The job is the lower end of a palletizing robot's upper arm: the piece that holds the shoulder motor and starts the arm's tube.

Take the shoulder axis at the front face as datum. A drive cartridge enters from the front. Its ring is 240 mm across, its flange seats 83 mm deep, and 16 M8 screws on a 226 mm circle hold it. A steel ring of 244 × 2 mm lies flush in the front face. The cartridge reaches 223 mm back. Its board, on a plate 142 mm across, must come out at the rear with the arm assembled; a thin cover on M4 screws will close that opening.

The arm's tube runs square to the axis, 107 mm behind the front face, and begins 135 mm from the axis. It is 136 mm outside, bored to 127.5 mm for 61 mm, with four 6.6 mm holes 48 mm from its end, at 45° to the shoulder axis. Four cables up to 7 mm thick run from board to tube. An emergency stop bends the joint with 4,500 N m. Protection is IP54; 300 a year.

The tube's axis crosses the cartridge halfway along, so I lay a barrel along the arm and let the cartridge enter through its side. It is cast in sand from A356 round one core, with 7 mm walls, and treated to T6 before machining.

The barrel is 256 mm across. A round neck of 250 mm encloses the 240 mm ring and ends in the flat front face. The ring that takes the M8 threads is tied to the barrel's walls by a 9 mm bulkhead, so the motor's torque goes straight into the skin.

A 20 mm end wall carries the spigot for the tube, 127.3 mm across and 60 long. That leaves 0.1 mm all round for adhesive, and four M6 screws back up the bond. The cables pass through a 46 mm hole in that wall and the spigot's 108 mm bore. At 4,500 N m the spigot sees about 46 MPa.

At the rear I mill a 144 mm window, 1 mm clear all round the heat plate, with eight M4 threads round it.

The part in FreeCAD (millimetres):

```python
"""Upper arm root."""

import FreeCAD as App
import Part
from FreeCAD import Vector
import math

RUNNING_T, RUNNING_LEDGE = 2, 2  # the steel ring on which the foam runs, and the ledge under its edge
NECK_D = 250
ROOT_D, ROOT_Z, ROOT_DOWN, ROOT_UP = 256, 107, 132, 135
ROOT_END_T = 20
ROOT_WINDOW_D = 144
ROOT_COVER_SCREWS = (82, 40)
UPPER_TUBE_D = 136
UPPER_TUBE_WALL = 5
UPPER_LAP = 60
CAST_WALL = 7
LAP_SCREW = 12
UPPER_BORE = 108
TUBE_SKIM = 0.75  # bored out of a tube's wall where it is bonded

# the large joint
ring = (240, 42)  # its fixed ring: diameter, width
spline = (195, 33)  # its output: diameter, length before the ring
ring_screws = (226, 16, 8, 65)  # circle, count, thread, length
flange_t = 8
back = spline[1] + ring[1]
seat = back + flange_t
seat_back = seat + 2.5 * ring_screws[2] + 6
running_d = ring[0] + 2 * RUNNING_LEDGE

BOND = 0.1
THREADS = {4: 0.7, 6: 1, 8: 1.25}  # pitches
X = Vector(1, 0, 0)
Y = Vector(0, 1, 0)
Z = Vector(0, 0, 1)
WINDOW_DEPTH = 34

ORIGIN = App.Placement()
# z along the arm, x upward
ROOT_SPIGOT = App.Placement(Vector(ROOT_UP, 0, ROOT_Z), App.Rotation(Vector(1, 0, 1), 180))


def section(points):
    """A face in XZ of the closed outline through points: (u, v), or (u, v, radius) at a rounded right-angled corner."""
    corners = [Vector(p[0], 0, p[1]) for p in points]
    arcs, starts, ends = [], [], []
    for i, p in enumerate(points):
        c = corners[i]
        if len(p) == 2:
            arcs.append(None)
            starts.append(c)
            ends.append(c)
            continue
        radius = p[2]
        a = (corners[i - 1] - c).normalize()
        b = (corners[(i + 1) % len(corners)] - c).normalize()
        start, end = c + a * radius, c + b * radius
        middle = c + (a + b) * (radius * (1 - math.sqrt(0.5)))
        arcs.append(Part.Arc(start, middle, end).toShape())
        starts.append(start)
        ends.append(end)
    edges = []
    for i, arc in enumerate(arcs):
        if arc:
            edges.append(arc)
        edges.append(Part.LineSegment(ends[i], starts[(i + 1) % len(points)]).toShape())
    return Part.Face(Part.Wire(edges))


def about(place, outline):
    """A round feature whose axis is the z of place."""
    solid = section(outline).revolve(Vector(0, 0, 0), Z, 360)
    solid.Placement = place
    return solid


def spokes(d, angles, z):
    """Places round a cylinder; their z points outward."""
    return [App.Placement(Vector(0, 0, 0), App.Rotation(Z, angle)) * App.Placement(Vector(d / 2, 0, z), App.Rotation(Y, 90))
            for angle in angles]


def tapped(places, thread, depth, blind=True):
    """Like threaded holes, each entering at a place whose z points out of the work."""
    r, pitch = thread / 2, THREADS[thread]
    outline = [(0, 0.3), (r, 0.3), (r, -depth)]
    if blind:
        core = round(thread - pitch + 0.01, 1) / 2
        drill_depth = depth + 3 * pitch
        outline += [(core, -depth), (core, -drill_depth), (0, -drill_depth - 0.6 * core)]
    else:
        outline.append((0, -depth))
    return [about(place, outline) for place in places]


def lap_bore(tube_d, wall):
    return tube_d - 2 * (wall - TUBE_SKIM)


def spigot(tube_d, wall, lap):
    """The spigot on which a tube is bonded, from z = 0."""
    r = lap_bore(tube_d, wall) / 2 - BOND
    return [(r, 0), (r, lap - 1), (r - 1, lap)]


UPPER_SPIGOT = spigot(UPPER_TUBE_D, UPPER_TUBE_WALL, UPPER_LAP)


def above(z):
    return Part.makeBox(800, 800, 400, Vector(-400, -400, z))


def root_outside():
    barrel = about(ROOT_SPIGOT, [(0, -ROOT_UP - ROOT_DOWN), (ROOT_D / 2, -ROOT_UP - ROOT_DOWN, 6), (ROOT_D / 2, 0, 9),
                                 *UPPER_SPIGOT, (0, UPPER_LAP)])
    neck = Part.makeCylinder(NECK_D / 2, ROOT_Z)
    return barrel.common(above(0)).fuse(neck).removeSplitter()


def root_room():
    inner = ROOT_D / 2 - CAST_WALL
    room = about(ROOT_SPIGOT, [(0, 9 - ROOT_UP - ROOT_DOWN), (inner, 9 - ROOT_UP - ROOT_DOWN, 5),
                               (inner, -ROOT_END_T, 5), (0, -ROOT_END_T)])
    # seat ring and bulkhead
    bulkhead = about(ORIGIN, [(0, seat - 15), (NECK_D / 2 + 3, seat - 15), (NECK_D / 2 + 3, seat_back - 9, 3),
                              (ROOT_D, seat_back - 9), (ROOT_D, seat_back), (0, seat_back)])
    return room.common(above(9)).cut(bulkhead)


def bore_seat():
    """The cartridge's seat with the recess for the running ring, and the throat through the seat ring."""
    running, bore = running_d / 2, ring[0] / 2
    throat = ring_screws[0] / 2 - ring_screws[2] - 1.5
    return about(ORIGIN, [(0, -10), (running + 0.7, -10), (running + 0.7, 0), (running, 0.7), (running, RUNNING_T),
                          (bore + 0.7, RUNNING_T), (bore, RUNNING_T + 0.7), (bore, seat),
                          (throat, seat), (throat, seat_back + 1), (0, seat_back + 1)])


def root_cover_places(lift):
    """Round the window, lift above the barrel."""
    x, angle = ROOT_COVER_SCREWS
    return [App.Placement(Vector(a * x, 0, ROOT_Z), App.Rotation(X, b * angle))
            * App.Placement(Vector(0, 0, ROOT_D / 2 + lift), App.Rotation())
            for a in (-1, 0, 1) for b in (-1, 0, 1) if a or b]


def seat_threads():
    pcd, count, d, length = ring_screws
    places = [App.Placement(Vector(0, 0, 0), App.Rotation(Z, 360 * (k + 0.5) / count))
              * App.Placement(Vector(pcd / 2, 0, seat), App.Rotation(X, 180)) for k in range(count)]
    return tapped(places, d, length - ring[1] - flange_t + 2)


def spigot_threads(place, tube_d, wall, lap):
    places = spokes(lap_bore(tube_d, wall), (45, 135, 225, 315), lap - LAP_SCREW)
    return tapped([place * p for p in places], 6, 12, blind=False)


def root_holes():
    return (seat_threads()
            + tapped(root_cover_places(0), 4, CAST_WALL + 0.5, blind=False)
            + spigot_threads(ROOT_SPIGOT, UPPER_TUBE_D, UPPER_TUBE_WALL, UPPER_LAP))


piece = root_outside().cut(root_room())
piece = piece.cut(bore_seat())
piece = piece.cut(Part.makeCylinder(UPPER_BORE / 2, UPPER_LAP + 12, Vector(ROOT_UP - 2, 0, ROOT_Z), X))
# the harness passes behind the bulkhead
piece = piece.cut(Part.makeCylinder(23, ROOT_END_T + 3, Vector(ROOT_UP - ROOT_END_T - 3, 0, ROOT_Z + 28), X))
# the drive board comes out here
piece = piece.cut(Part.makeCylinder(ROOT_WINDOW_D / 2, WINDOW_DEPTH + 1, Vector(0, 0, ROOT_Z + ROOT_D / 2 - WINDOW_DEPTH)))
for hole in root_holes():
    piece = piece.cut(hole)

result = piece.removeSplitter()
Part.show(result)
```
